- Closes the round opening at the elbow end of a robot's hollow link arm, and holds the swivel through which the cable hose leaves.
- Datum: the elbow axis, which is also the opening's centre.
- Link arm: flat face Ø216 with an opening of Ø176, and six M6 threads, 12 deep, on Ø194.
- Swivel: thread M63 x 1.5, 10 long, behind a collar of Ø76. Its lock nut is 6 thick.
- The swivel must sit on the axis, or the hose is dragged round with each move.
- Load: hose pull, allow 100 N. The elbow swings through 278°.
- Dusty hall; taken off whenever cables are changed.
- 1,200 a year.

A flat disc does this job, so it is cut by laser from 3 mm DC01 sheet, tumbled and painted. No forming tool is needed.

The swivel's thread limits the thickness: 10 long, less a 6 mm nut, leaves 4 for the cap. The 3 mm sheet lets the nut engage fully.

The disc is Ø214, just inside the link arm's face, so no edge stands out to catch a sleeve. That leaves 6.7 of metal outside the screw holes. The centre hole is 63.3, which holds the swivel within 0.15 of the cap's middle. Six 6.6 mm holes take the screws. With the cap off, the whole Ø176 opening is free for the hands and plugs of whoever changes the cables.

The part in build123d (millimetres):

```python
"""Elbow cap."""

from math import acos, asin, cos, degrees, radians, sin, tan
from typing import NamedTuple
from build123d import *

CLEAR = {3: 3.4, 4: 4.5, 5: 5.5, 6: 6.6, 8: 9, 10: 11, 12: 13.5, 16: 17.5}


class Holes(NamedTuple):
    """Holes in a face whose Z points out of the metal."""
    face: Plane
    spots: list
    d: float
    depth: float
    kind: str = "through"  # through, blind, tapped, tapped through, reamed
    sink: tuple = ()  # counterbore: diameter, depth
    cone: float = 0  # countersink of 90 degrees: diameter
    drilled: float = 0  # depth of an oil way that goes on behind a thread


class Buffer(NamedTuple):
    """A block of polyurethane that lies along a circle about its axis."""
    r: float
    length: float
    width: float
    high: float


def facing(way, x=0, y=0, z=0):
    """The face through a point that looks along an axis."""
    axis = Vector(*[float(way[0] + "1") * (way[1] == name) for name in "XYZ"])
    return Plane((x, y, z), (0, 1, 0) if way[1] == "X" else (1, 0, 0), axis)


def polar(radius, angle):
    return radius * cos(radians(angle)), radius * sin(radians(angle))


def ring(circle, count, start=0):
    return [polar(circle / 2, start + k * 360 / count) for k in range(count)]


def square(half):
    return [(x, y) for x in (-half, half) for y in (-half, half)]


def mirrored(half):
    """An outline from its half above the first axis."""
    return half + [(p[0], -p[1], *p[2:]) for p in reversed(half) if p[1]]


A1_BUFFER = Buffer(252, 100, 50, 40)
A1_DOG_THICK = 25.4
A1_DOG_WING = (20, 56)
A1_DOG_TOOTH = (49, 22)
SLIDE_R, SLIDE_THICK, SLIDE_HALF, SLIDE_FINGER = (224, 266), 25.4, 51.5, (199, 6)  # the finger's radius and half angle
FINGER_FILLET, FINGER_RUN_OUT = 6, 3  # at the finger's root: radius, and the angle after which the slide's arc begins
BOX_HALF = 170
BOX_LOW = 52
BOX_TOP = 292
BOX_SPLIT = 182
BOX_RIM = 20
FLANGE_THICK = 6
SWIVEL_THREAD = (63, 10)
A2_WELL = 236
A3_WELL = 176
CAP_RIM = 30
NUT_BAR = (102, 18, 6.35)
ARM_OUTLET_D = 32
TOOL_FLANGE = (29, 23)
DRESS_THICK, GUIDE_X, GUIDE_RING, GUIDE_PITCH = 4.76, 165, (38, 52, 24), 20  # the ring's bore, outside and length
A5_CROSS_X, A6_CROSS_X = -225, -160
POCKET_R = 43
POCKET_RIM = 14
PIVOT_ABUTMENT = 42
IDLERS = [(-112, -1), (-88, 1)]
IDLER_OFF = 7.6
THROW = 5


def corners(points):
    """The lines and arcs round an outline of (x, y) or (x, y, corner radius): for each corner its start, middle and end."""
    result = []
    for k, p in enumerate(points):
        here = Vector(*p[:2])
        if len(p) == 2:
            result.append((here, here, here))
            continue
        back, ahead = [(Vector(*points[(k + s) % len(points)][:2]) - here).normalized() for s in (-1, 1)]
        half = acos(back.dot(ahead)) / 2
        reach = p[2] / tan(half)
        result.append((here + back * reach, here + (back + ahead).normalized() * (p[2] / sin(half) - p[2]), here + ahead * reach))
    return result


def outline(points, on=Plane.XY):
    edges, spots = [], [[on.from_local_coords(p) for p in corner] for corner in corners(points)]
    for (start, middle, end), following in zip(spots, spots[1:] + spots[:1]):
        if (end - start).length > 1e-6:
            edges.append(Edge.make_three_point_arc(start, middle, end))
        if (following[0] - end).length > 1e-6:
            edges.append(Edge.make_line(end, following[0]))
    return Face(Wire(edges))


def oblong(x0, x1, y0, y1, r=0):
    return [(x, y, r)[:3 if r else 2] for x, y in ((x0, y0), (x1, y0), (x1, y1), (x0, y1))]


def stadium(x0, x1, r):
    return oblong(x0 - r, x1 + r, -r, r, r)


def bow(r, start, end):
    """An arc about the origin, as part of an outline."""
    return [polar(r, start), (*polar(r / cos(radians(end - start) / 2), (start + end) / 2), r), polar(r, end)]


def pad(points, on, length, mode=Mode.ADD):
    extrude(outline(points, on), amount=length, dir=on.z_dir, mode=mode)


def spin(profile, on=Plane.XY, mode=Mode.ADD):
    """Revolves an outline of (radius, height) about the Z of a face."""
    revolve(outline(profile, Plane(on.origin, on.x_dir, -on.y_dir)), Axis(on.origin, on.z_dir), mode=mode)


def post(on, r, length, mode=Mode.ADD, taper=0, bore=0):
    spin([(bore, 0), (r, 0), (r - taper * abs(length), length), (bore, length)], on, mode)


def stop_end(r, half, buffer):
    """The angle at which a stop ends, if it lies flat on a buffer whose middle stands at `half`."""
    return half - degrees(asin(buffer.length / 2 / r))


BOX_ROOMS = [(BOX_LOW + BOX_RIM, BOX_SPLIT - BOX_RIM), (BOX_SPLIT + BOX_RIM, BOX_TOP - BOX_RIM)]
BOX_SCREWS = [[(y, -z) for y in (10 - BOX_HALF, 0, BOX_HALF - 10) for z in (low - 10, high + 10)] for low, high in BOX_ROOMS]
A2_CAP_SCREWS, A3_CAP_SCREWS = (A2_WELL + CAP_RIM / 2 + 3, 6, 6), (A3_WELL + CAP_RIM / 2 + 3, 6, 6)
COVER_SCREWS = mirrored([(x, POCKET_R + POCKET_RIM / 2) for x in (A5_CROSS_X, A5_CROSS_X / 2, 0)]) + [(A5_CROSS_X - POCKET_R - POCKET_RIM / 2, 0), (POCKET_R + POCKET_RIM / 2, 0)]
RETAINER_SCREWS = mirrored([(x, 35) for x in ((A5_CROSS_X + A6_CROSS_X) / 2, A6_CROSS_X + 35, -34)])
IDLER_SCREWS = [(x, side * (IDLER_OFF + THROW)) for x, side in IDLERS]
SLEEVE_XS = (A5_CROSS_X, A6_CROSS_X, 0)
RUBBER = 1
SHEET = 3.04


class Flat(NamedTuple):
    """A piece cut from sheet."""
    thick: float
    edge: list
    holes: list  # x, y, diameter
    windows: list = []


def cut_flat(flat):
    pad(flat.edge, Plane.XY, flat.thick)
    for x, y, d in flat.holes:
        post(facing("+Z", x, y), d / 2, flat.thick, Mode.SUBTRACT)
    for window in flat.windows:
        pad(window, Plane.XY, flat.thick, Mode.SUBTRACT)


def sized(spots, d):
    return [(x, y, d) for x, y in spots]


PANEL_HALF = (BOX_SPLIT - BOX_LOW) / 2
POWER_CUT, POWER_SCREWS = (112, 36), mirrored([(-65, 16), (65, 16)])  # size 24 bulkhead housing
SPINDLE_SOCKET, SOCKET_HOLE, EARTH_AT = (112, -12), 40, (-115, 32)  # M40 receptacle, 400 V
DATA_SOCKET, COOLANT_PORTS, SMALL_HOLE = (-115, 0), [(100, 32), (132, 32)], 16  # M12 receptacle, 24 V, which takes no M40 plug; couplings for the spindle's coolant
SLIDE_ENDS = [stop_end(r, SLIDE_HALF, A1_BUFFER) for r in SLIDE_R]
FINGER_ROOT = (*polar(SLIDE_R[0] / cos(radians(FINGER_RUN_OUT)), SLIDE_FINGER[1]), FINGER_FILLET)
GUIDE_HOLES = Holes(Plane.XY.offset(FLANGE_THICK), [(GUIDE_X - GUIDE_RING[2] / 2 - 8 - k * GUIDE_PITCH, -12) for k in (0, 1)], CLEAR[5], FLANGE_THICK)
FLATS = {
    "connector plate": Flat(SHEET, oblong(-BOX_HALF, BOX_HALF, -PANEL_HALF, PANEL_HALF - 0.5, 4),
                            sized([(x, y) for x in (10 - BOX_HALF, 0, BOX_HALF - 10) for y in (10 - PANEL_HALF, PANEL_HALF - 10)], CLEAR[6])
                            + sized(POWER_SCREWS, CLEAR[4]) + sized([SPINDLE_SOCKET], SOCKET_HOLE + 0.3) + sized([DATA_SOCKET, *COOLANT_PORTS], SMALL_HOLE + 0.3) + sized([EARTH_AT], CLEAR[8]),
                            [oblong(-POWER_CUT[0] / 2, POWER_CUT[0] / 2, -POWER_CUT[1] / 2, POWER_CUT[1] / 2, 3)]),
    "shoulder cap": Flat(SHEET, stadium(0, 0, A2_CAP_SCREWS[0] / 2 + 10), sized(ring(*A2_CAP_SCREWS[:2], 30), CLEAR[6]) + [(0, 0, SWIVEL_THREAD[0] + 0.3)]),
    "elbow cap": Flat(SHEET, stadium(0, 0, A3_CAP_SCREWS[0] / 2 + 10), sized(ring(*A3_CAP_SCREWS[:2], 30), CLEAR[6]) + [(0, 0, SWIVEL_THREAD[0] + 0.3)]),
    "A1 dog": Flat(A1_DOG_THICK, mirrored([(0, A1_DOG_WING[1]), (-A1_DOG_WING[0], A1_DOG_WING[1]), (-A1_DOG_WING[0], A1_DOG_TOOTH[1], 3), (-A1_DOG_TOOTH[0], A1_DOG_TOOTH[1])]), []),
    "A1 slide": Flat(SLIDE_THICK, bow(SLIDE_R[1], -SLIDE_ENDS[1], SLIDE_ENDS[1])
                     + mirrored(bow(SLIDE_R[0], SLIDE_ENDS[0], SLIDE_FINGER[1] + FINGER_RUN_OUT)[:2] + [FINGER_ROOT, polar(*SLIDE_FINGER)]), []),
    "nut bar": Flat(NUT_BAR[2], oblong(-NUT_BAR[0] / 2, NUT_BAR[0] / 2, -NUT_BAR[1] / 2, NUT_BAR[1] / 2, 3), []),
    "dress bracket": Flat(DRESS_THICK, oblong(-TOOL_FLANGE[0], GUIDE_X + GUIDE_RING[2] / 2, -TOOL_FLANGE[0], TOOL_FLANGE[0], 6),
                          sized(square(TOOL_FLANGE[1]), CLEAR[5]) + [(0, 0, ARM_OUTLET_D + 5)] + sized(GUIDE_HOLES.spots, CLEAR[5])),
    "retainer": Flat(SHEET, stadium(A5_CROSS_X, 0, POCKET_R - 2), sized(RETAINER_SCREWS, CLEAR[4]) + sized(IDLER_SCREWS, CLEAR[5]) + [(x, 0, 34 if x else PIVOT_ABUTMENT) for x in SLEEVE_XS]),
    "gasket": Flat(RUBBER, stadium(A5_CROSS_X, 0, POCKET_R + POCKET_RIM), sized(COVER_SCREWS, CLEAR[5]), [stadium(A5_CROSS_X, 0, POCKET_R)]),
    "box gasket": Flat(RUBBER, oblong(-BOX_HALF, BOX_HALF, -BOX_TOP, -BOX_LOW, 4), sized(BOX_SCREWS[0] + BOX_SCREWS[1], CLEAR[6]),
                       [oblong(BOX_RIM - BOX_HALF, BOX_HALF - BOX_RIM, -high, -low, 12) for low, high in BOX_ROOMS])}

with BuildPart() as cap:
    cut_flat(FLATS["elbow cap"])

result = cap.part
```
